The visor is the coloured face panel of a toddler's toy robot, set into the front of an egg-shaped head. Datum is the middle of the head at its widest level, where it is 130.6 mm wide and 112 deep; it rises 59.5 above that. The head has a recess 0.7 mm deep, 98.6 wide, from 3 to 47 mm above the datum, with a smooth outline that opens forward by 1°. In the recess are three round wells, Ø5.2 and 6.8 deep straight back, at 32 mm left and right, 18 up, and on the centre line, 37 up. Each has a 2.45 mm hole in its 1.6 mm floor, reached from inside the head. Nothing may show or come loose at the front: allow for 90 N outward, all of it at one well when the pull lies over that well. Production is 60,000 a year.

A child will pick at the edge, so the panel is held from inside and offers little to grip. It is injection moulded in ABS, coloured through, so scratches don't show white.

The panel follows the head's curve as a shell 1.6 mm thick. It stands 1 mm proud, which gives the face an outline, and its back stays 0.1 mm off the recess floor, so that the bosses, not the skin, set its position. The edge has 0.15 mm of room all round.

Three Ø4.8 bosses reach to the floors of the wells. Each has a blind hole for a 2.2 mm tapping screw, which at 8 mm long engages about 6.4 mm, ample for 90 N: over π × 2.2 × 6.4 = 44 mm² of thread that is 2 MPa, and ABS shears at 20 or more. The face slopes there, so the rim of the hole's end comes within about 1.2 mm of it, but the screw stops 0.5 mm short of that end, so no screw breaks through. The bosses' walls are too thick for a glossy front: 1.7 mm at the root, on a skin of 1.6, where about 1 keeps sink marks away. So the front has a fine grain from the mould, about Ra 3 µm, which hides them. The edge stays smooth, since its 1° of draft is too little for a grain. All bosses point straight back, and the part leaves a plain two-part mould.

CAD program (build123d, mm):

```python
"""Visor. The brief's datum lies at z = 206; y = 0 is the seam between the head's front and rear halves, and the face looks toward -y."""

import math
from functools import cache
from build123d import *

DRAFT, FINE = 1.0, 0.7  # degrees: usual, and on ribs and in bores
GAP = 0.15  # round the visor, in its recess
SCREW, SMALL = 2.6, 2.2  # tapping screws
SMALL_PILOT = 6.9  # a blind pilot's depth for the screw of 8
BOSS = {SCREW: 5.5, SMALL: 4.8}
PILOT = {SCREW: 2.15, SMALL: 1.8}  # at the mouth
HEAD = (65.3, 56, 206, 59.5, 43, 2.08, 2.0)
INLAY, PROUD = 0.7, 1.0  # depth of the recess, height over the head's shell
VISOR = [(0, 209), (29, 210.4), (45, 214.8), (49.3, 222.5), (46, 232), (37, 243), (21, 250.5), (0, 253)]  # right half of its outline, as x, z
VISOR_SCREWS = [(-32, 224), (32, 224), (0, 243)]
FRONT = -1


def fore(y):
    """The sketch plane square to y, with x to the right and z up."""
    return Plane.XZ.offset(-y)


def polar(radius, degrees, about=(0, 0)):
    return about[0] + radius * math.cos(math.radians(degrees)), about[1] + radius * math.sin(math.radians(degrees))


def curve(half):
    """A smooth outline through the points of its right half, from the bottom to the top."""
    def wire(grow=0.0):
        ends = [(1, 0, 0), (-1, 0, 0)]
        line = Edge.make_spline([Vector(p) for p in half], tangents=ends, scale=False)
        right = Edge.make_spline([line @ (k / 20) + (line % (k / 20)).cross(Vector(0, 0, 1)) * grow for k in range(21)], tangents=ends, scale=False)
        return Wire([right, right.mirror(Plane.YZ)])
    return wire


def slab(outline, a, b, draft=DRAFT, grow=0.0, on=fore):
    """The outline at level a, drawn to level b and narrowing on the way by the draft."""
    start = on(a) * outline(grow)
    if not draft:
        return Solid.extrude(Face(start), on(b).origin - on(a).origin)
    return Solid.make_loft([start, on(b) * outline(grow - math.tan(math.radians(draft)) * abs(b - a))], ruled=True)


def peg(at, d, a, b, draft=FINE, on=fore, start=53):
    """A round of diameter d at level a, drawn to level b. Its circle begins at the angle start."""
    base = Plane(on(a).from_local_coords(at), x_dir=on(0).from_local_coords(polar(1, start)), z_dir=on(b).origin - on(a).origin)
    if not draft:
        return Solid.make_cylinder(d / 2, abs(b - a), base)
    return Solid.make_cone(d / 2, d / 2 - math.tan(math.radians(draft)) * abs(b - a), abs(b - a), base)


def within(room, features):
    """Bosses and ribs, ended inside a wall."""
    return [solid for feature in features for solid in (feature & room).solids()]


def boss(at, size, top, root, on=fore):
    return peg(at, BOSS[size], top, root, -DRAFT, on)


def pilot(at, size, top, floor, on=fore):
    return peg(at, PILOT[size], top, floor, FINE, on)


def profile(form, grow=0.0):
    """The outline of a skin in the xz plane, from its lower pole to its upper one."""
    a, _, middle, up, down, n_up, n_down = form
    points = []
    for k in range(-8, 9):
        high, n = (up, n_up) if k > 0 else (down, n_down)
        c, s = math.cos(k * math.pi / 16), math.sin(k * math.pi / 16)
        reach = (abs(c) ** n + abs(s) ** n) ** (-1 / n)
        points.append(((a + grow) * reach * c * (abs(k) < 8), 0, middle + (high + grow) * reach * s))
    return Edge.make_spline(points, tangents=[(1, 0, 0), (-1, 0, 0)], scale=False)


@cache
def skin(form, grow=0.0, side=0):
    """An egg-shaped body, grown or shrunk all round; with a side, its front or rear half."""
    line = profile(form, grow)
    if side:
        face = Face.revolve(line, 180, Axis.Z).rotate(Axis.Z, 180 * (side < 0))
    else:
        face = Face.revolve(line, 360, Axis.Z).rotate(Axis.Z, 14)
    if form[0] != form[1]:
        face = face.transform_geometry(Matrix([[1, 0, 0, 0], [0, (form[1] + grow) / (form[0] + grow), 0, 0], [0, 0, 1, 0]]))
    rim = [Face(Wire([e for e in face.edges() if e.length > 1]))] if side else []
    return Solid(Shell([face, *rim])).fix()


def depth(form, at, grow=0.0):
    """How far before or behind the seam the skin lies at x, z."""
    a, b, middle, up, down, n_up, n_down = form
    high, n = (up, n_up) if at[1] > middle else (down, n_down)
    share = (1 - (abs(at[1] - middle) / (high + grow)) ** n) ** (1 / n)
    return (b + grow) * math.sqrt(max(share**2 - (at[0] / (a + grow)) ** 2, 0))


def inlay_room(half, grow=0.0):
    """An inlay's outline, which holds 35 before the seam and opens toward the front by the draft."""
    return slab(curve(half), -70, -5, DRAFT, grow + 35 * math.tan(math.radians(DRAFT)))


def patch(form, room, outer, inner):
    """The layer of a front skin that lies within a room."""
    return (room & skin(form, outer, FRONT)) - skin(form, inner, FRONT)


def inlay_seat(form, at):
    """Where an inlay's boss ends inside the shell."""
    return round(SMALL_PILOT - 0.1 - depth(form, at, -INLAY), 1)


def inlay_bosses(form, places):
    studs = within(skin(form, 0.1, FRONT), [boss(at, SMALL, inlay_seat(form, at), -70) for at in places])
    return [stud - pilot(at, SMALL, inlay_seat(form, at), inlay_seat(form, at) - SMALL_PILOT) for stud, at in zip(studs, places)]


# The mould gives the front a fine grain, about Ra 3 µm, which hides the bosses' sink marks; the edge stays smooth
with BuildPart() as visor:
    add(patch(HEAD, inlay_room(VISOR, -GAP), PROUD, 0.1 - INLAY))
    add(inlay_bosses(HEAD, VISOR_SCREWS))

result = visor.part
```
